Please design the innermost shaft of a robot's wrist. It carries a small bevel pinion at its front and is driven from behind by a long shaft that changes length with heat.

Take the front face of a thrust bearing (17 x 30 x 4) as zero and measure back, in mm. Two needle bearings without inner rings, 17 bore and 12 wide, lie at 4 to 16 and 103 to 115, inside a hollow shaft that turns at another speed. Its bore is 19 between them and 26 behind. The driving shaft ends at 135, with an internal spline of module 0.8 and 18 teeth, 27 deep.

The pinion sits in front of zero, against a shim of 14 x 28 x 0.5: bore 14, 15 long with the shim, key 5 x 12. It pushes back with up to 540 N. Peak torque is 40 N m at up to 2,680 rpm. The piece goes in from the rear and mustn't slip out forwards. 200 a year.

The needles run straight on this shaft, so its 17 mm journal must be as hard as a bearing ring. That settles 16MnCr5, case-hardened to 60 HRC on the journal and then ground. The rest stays soft for the spline and the key.

At the rear, 24 mm of hobbed spline stand in the 27 mm socket, which leaves 3 mm to slide. In front of the teeth a neck of 12.3 gives the hob room to run out. At 40 N m it sees 110 MPa of shear. The keyed end is tighter: 11 of its 14 mm remain, for some 155 MPa before the keyway's notch effect.

A 22 mm collar stops 0.1 mm behind the rear needle bearing and keeps the shaft from leaving forwards. It passes the 26 bore on the way in. The pinion's push goes the other way, through its shim into the thrust bearing, so the journal ends flush with that bearing's face.

CAD program (build123d, mm):

```python
"""Core stub. Its axis is z, which runs forward; the brief's zero, the thrust bearing's front face, lies at z = 1195."""

import math
from dataclasses import dataclass
from build123d import *

FOREARM_LENGTH = 1230  # axis 3 to the wrist centre
KEYS = {5: (12, 3, 2.3), 6: (14, 3.5, 2.8), 10: (50, 5, 3.3)}  # DIN 6885 A by width: length, depth in the shaft, depth in the hub
PRESS = 0.014  # a seat for a hub or a bearing is this much over its size
LEAD_IN = 0.5
BACKLASH, SPLINE_PLAY = 0.12, 0.04


def polar(radius, angle):
    return radius * math.cos(math.radians(angle)), radius * math.sin(math.radians(angle))


@dataclass(frozen=True)
class Bearing:
    """Deep groove ball bearing to ISO 15; land is the inner ring's outside."""

    name: str
    bore: int
    outer: int
    width: int
    land: float
    grams: int


B6004 = Bearing("ball bearing 6004 C3, 20 x 42 x 12", 20, 42, 12, 28, 69)
B6007 = Bearing("ball bearing 6007 C3, 35 x 62 x 14", 35, 62, 14, 46, 150)
B6011 = Bearing("sealed ball bearing 6011-2RS C3, 55 x 90 x 18", 55, 90, 18, 68, 390)
B6910 = Bearing("sealed ball bearing 6910-2RS, 50 x 72 x 12", 50, 72, 12, 58, 130)
SPIGOT = 4  # height of a carrier's spigot
STEM_FACE = 1020
OUTER_KEYS = (208, 905)
MIDDLE_KEY = 161
CORE_SHAFT_Z, CORE_KEY, CORE_D = (93, 1060), 121, 22
CROSS_KEYS = (24.5, 90)
SLEEVE_END = 32
BEVEL_5_BACK, BEVEL_6_BACK = (68, 44), (35, SLEEVE_END)  # from the cones' apex to the shoulders behind pinion and wheel


def outline(points, plane=Plane.XZ):
    """A closed outline; a third number rounds that corner."""
    with BuildSketch(plane) as sketch:
        Polygon(*[p[:2] for p in points], align=None)
        for a, b, radius in (p for p in points if len(p) == 3):
            fillet(sketch.vertices().sort_by_distance((a, b, 0))[0], radius)
    return sketch.sketch


def broken(points, edge=LEAD_IN):
    """A turned profile (radius, z), anticlockwise, with a lead-in chamfer on each square outside corner."""
    out = []
    for a, b, c in zip(points[-1:] + points[:-1], points, points[1:] + points[:1]):
        before, after = Vector(*b) - Vector(*a), Vector(*c) - Vector(*b)
        square = abs(before.dot(after)) < 1e-6 and before.cross(after).Z > 0
        drilled_hole = b[0] < 9 and before.Y + after.Y < 0
        if square and b[0] > 0 and not drilled_hole and min(before.length, after.length) > 2 * edge:
            out += [tuple(Vector(*b) - before.normalized() * edge)[:2], tuple(Vector(*b) + after.normalized() * edge)[:2]]
        else:
            out.append(b)
    return out


def steps(outside, inside=()):
    """The profile of a stepped round piece from (diameter, from, to) rows that rise along z."""
    bore = [(d / 2, z) for d, a, b in inside for z in (a, b)] or [(0, outside[0][1]), (0, outside[-1][2])]
    return broken([(d / 2, z) for d, a, b in outside for z in (a, b)] + bore[::-1])


def spun(points, axis=Axis.Z):
    """A solid of revolution from (radius, height) points about z or y."""
    with BuildPart() as solid:
        revolve(outline(points, Plane.XZ if axis == Axis.Z else Plane.XY), axis)
    return solid.part


def box(a0, a1, b0, b1, radius=0):
    """The corners of a rectangle."""
    return [(a, b, radius) if radius else (a, b) for a, b in ((a0, b0), (a1, b0), (a1, b1), (a0, b1))]


def keyseat(d, z, width):
    """A closed keyway in a shaft along z, on its +x side."""
    length, depth, _ = KEYS[width]
    with BuildSketch(Plane.YZ.offset(d / 2 - depth)) as slot:
        with Locations((0, z)):
            SlotOverall(length, width, rotation=90)
    extrude(slot.sketch, depth + 1, mode=Mode.SUBTRACT)


def tip_d(module, teeth):
    return module * (teeth + 2)


def tooth_gap(module, teeth, backlash):
    """The gap between two involute teeth, 20 degrees; it lies on +x."""
    pitch, root, tip = module * teeth / 2, module * (teeth - 2.5) / 2, tip_d(module, teeth) / 2
    base = pitch * math.cos(math.radians(20))
    involute = lambda r: math.degrees(math.tan(a := math.acos(min(1, base / r))) - a)
    half = lambda r: math.degrees((math.pi * module / 2 + backlash) / 2 / pitch) - involute(pitch) + involute(r)
    with BuildSketch() as gap:
        with BuildLine():
            sides = [[polar(r, way * half(r)) for r in (max(root, base), pitch, tip + 0.1)] for way in (-1, 1)]
            for side in sides:
                ThreePointArc(*side)
            floor = [polar(root, -half(root)), polar(root, half(root))] if root < base else []
            Polyline(sides[0][0], *floor, sides[1][0])
            Polyline(sides[0][2], (tip + 1, 0), sides[1][2])
        make_face()
    return gap.sketch


def cut_teeth(module, teeth, z0, z1, backlash=BACKLASH):
    """Teeth on a blank of the tip diameter; the first stands on +x."""
    with BuildPart() as cutter:
        extrude(Pos(0, 0, z0 - 0.5) * tooth_gap(module, teeth, backlash), z1 - z0 + 1, dir=(0, 0, 1))
    with PolarLocations(0, teeth, 180 / teeth):
        add(cutter.part, mode=Mode.SUBTRACT)


def neck(d, z0, z1):
    """Turns a shaft down to that diameter, between two heights."""
    add(spun(box(d / 2, d, z0, z1)), mode=Mode.SUBTRACT)


NEEDLE = (17, 23, 12)
THRUST = (17, 30, 4)
BEVEL_BORES = {"pinion 5": 30, "wheel 5": 20, "pinion 6": 14, "wheel 6": 17}
STUB_SHIM = (62, B6910.outer - 0.2, 1)  # behind the ball bearings of the hollow shaft round this one: it is peeled until they have 0.05 of end float
CORE_SPLINE = (0.8, 18)
CORE_TIP = FOREARM_LENGTH - BEVEL_6_BACK[0]
STUB_Z, PINION_5_BACK = (STEM_FACE + SPIGOT + STUB_SHIM[2], CORE_TIP - THRUST[2]), FOREARM_LENGTH - BEVEL_5_BACK[0]
CORE_SPLINE_Z = (CORE_SHAFT_Z[1] - 24, CORE_SHAFT_Z[1])
CORE_NECK = (12.3, CORE_SPLINE_Z[1], CORE_SPLINE_Z[1] + 16)
NEEDLE_Z = (CORE_NECK[2] + 4, STUB_Z[1] - NEEDLE[2])
CORE_STUB_PROFILE = steps([(tip_d(*CORE_SPLINE), CORE_SPLINE_Z[0], CORE_NECK[2]), (CORE_D, CORE_NECK[2], NEEDLE_Z[0] - 0.1), (NEEDLE[0], NEEDLE_Z[0] - 0.1, CORE_TIP), (BEVEL_BORES["pinion 6"] + PRESS, CORE_TIP, CORE_TIP + 15)])
SHAFT_KEYS = {"outer": [(B6011.bore, z, 6) for z in OUTER_KEYS], "middle": [(B6007.bore, MIDDLE_KEY, 5)], "middle stub": [(BEVEL_BORES["pinion 5"], PINION_5_BACK + 8, 6)],  # seat, place, width
              "core": [(B6004.bore, CORE_KEY, 6)], "core stub": [(BEVEL_BORES["pinion 6"], CORE_TIP + 7.5, 5)], "cross": [(BEVEL_BORES["wheel 6"], CROSS_KEYS[0], 5), (B6004.bore, CROSS_KEYS[1], 6)]}


def keyed_shaft(profile, keys):
    with BuildPart() as shaft:
        revolve(outline(profile))
        for key in keys:
            keyseat(*key)
    return shaft.part


with BuildPart() as stub:
    add(keyed_shaft(CORE_STUB_PROFILE, SHAFT_KEYS["core stub"]))
    neck(*CORE_NECK)
    cut_teeth(*CORE_SPLINE, *CORE_SPLINE_Z, SPLINE_PLAY)

result = stub.part
```
